A hydraulic cylinder pushes a truck's mast carriage through a fork joint. This part is the joint's lower half; another takes the upper half.

Datum: the pin's upright axis, at the middle of the rod's eye. The eye is 52 mm across and 20 mm thick. The pin is a shoulder screw, 20 mm with an M16 thread 22 mm long. Its shoulder ends 11 mm below the datum, and your part must hold it there. The carriage's upright end plate faces the eye 35 mm from the axis, and the push goes into that plate. Side walls stand 45 mm left and right, and the floor is 80 mm below.

At the relief valve's 190 bar the cylinder pushes with 24 kN, of which half comes to this part. Two cylinders a truck make 600 pieces a year.

It is a flat S355 lug, laser-cut from 15 mm plate and welded by its straight edge to the end plate. The push lies in the plate's own plane, so there is hardly any bending.

The hole is tapped M16, so the pin screws straight into the ear and its shoulder seats on the top face. No nut is needed in a narrow space. The thread has 15 mm of engagement and its tip comes out 7 mm below.

The ear is 56 mm wide, well inside the walls, with 22 mm radii at the free corners. Beside the hole, (56 - 16) × 15 = 600 mm² carries 12 kN at 20 MPa. In the thread the bearing pressure is 12 kN / (16 × 15) = 50 MPa.

One hole in a jig and a coat of paint finish it.

The model, in CadQuery:

```python
"""Lower reach ear. The origin is on the pin's axis at the ear's underside, 26 mm below the middle of the rod's eye; y runs toward the end plate, z up."""

import cadquery as cq

SLED_Y = (800, 1390)
SLED_T = 20
REACH_PIN_Y = 1335
REACH_EAR_T = 15


def reach_ear(hole):
    return (
        cq.Workplane("XY", origin=(0, -28, 0))
        .box(56, SLED_Y[1] - SLED_T - REACH_PIN_Y + 28, REACH_EAR_T, centered=(True, False, False))
        .edges("|Z and <Y")
        .fillet(22)
        .faces(">Z")
        .workplane(origin=(0, 0, 0))
        .hole(hole)
    )


def make_lower_reach_ear():
    return reach_ear(16)


result = make_lower_reach_ear()
```
